Between the shoulder and elbow of a robot arm, this part joins two aluminium end rings and carries up to 150 N m of bending; how little it gives matters more than its strength, because the load hangs up to 711 mm beyond the part's outer end. The rings' shoulders face each other 233.4 mm apart and are 86 mm across; from each a plug 80.38 mm across reaches 20 mm inward, with a 3 mm dowel hole 10 mm from the shoulder, both holes on one line along the arm. Power and bus wires run inside, people handle the outside, and 5,000 are made a year.

For stiffness at low weight the metal belongs as far out as it can go, so the outside is 86 mm, flush with the rings and without an edge to catch a hand. The bore is 80 mm. Under 150 N m the ends tilt by 150,000 × 233 / (69,000 × 674,500) = 0.75 mrad, or 0.00075 × (711 + 117) = 0.62 mm at the load, and most of that is the same in every cycle.

Drawn 6061 tube already has nearly this section. It is turned to size, and each end is bored to 80.5 mm for 21 mm, which leaves 0.06 mm all round the plug for adhesive. The wall there is 2.75 mm and sees about 10 MPa.

A dowel through each bonded end sets the two rings' angle to each other while the adhesive cures, and holds it if the bond should ever creep. Its holes are reamed to 2.98 mm for a press fit. Anodising protects the outside.

CAD program (CadQuery, mm):

```python
"""Upper arm tube."""

import cadquery as cq

SHOULDER_OFFSET = 137.8
UPPER_ARM = 425
SEAM_GAP = 0.8  # between a lip and the housing that turns beside it
DOWEL, DOWEL_GRIP = (3, 6), 0.02  # clocks each seam, tube end and the force sensor; its hole is reamed so much under
LARGE_SEAM = dict(lip=12.5)
LARGE = dict(out=62)
LARGE["port"] = SHOULDER_OFFSET - LARGE["out"] - SEAM_GAP
UPPER_TUBE = dict(d=86, bore=80, seat=80.5)
TUBE_PLUG = 20  # bonded length, with a flush dowel at its middle on the arm's inner side
UPPER_END = dict(collar=6, flare=14)
UPPER_END["length"] = LARGE_SEAM["lip"] + SEAM_GAP + UPPER_END["collar"] + UPPER_END["flare"]
UPPER_TUBE["length"] = UPPER_ARM - 2 * (LARGE["port"] - LARGE_SEAM["lip"] + UPPER_END["length"])


def tube_profile(tube):
    seat = TUBE_PLUG + 1
    chamfer = 0.5
    length = tube["length"]
    r, bore_r, seat_r = tube["d"] / 2, tube["bore"] / 2, tube["seat"] / 2
    return [
        (seat_r, chamfer), (seat_r + chamfer, 0),
        (r, 0), (r, length),
        (seat_r + chamfer, length), (seat_r, length - chamfer),
        (seat_r, length - seat), (bore_r, length - seat - 1),
        (bore_r, seat + 1), (seat_r, seat),
    ]


def tube_dowels(tube):
    """Where the dowels enter the tube, z outward."""
    return cq.Workplane("YZ", origin=(tube["d"] / 2, 0, 0)).pushPoints(
        [(0, z) for z in (TUBE_PLUG / 2, tube["length"] - TUBE_PLUG / 2)]
    )


tube = UPPER_TUBE

pipe = (
    cq.Workplane("XZ")
    .polyline(tube_profile(tube))
    .close()
    .revolve(360, (0, 0), (0, 1))
    .cut(tube_dowels(tube).circle((DOWEL[0] - DOWEL_GRIP) / 2).extrude(-DOWEL[1]))
)

result = pipe
```
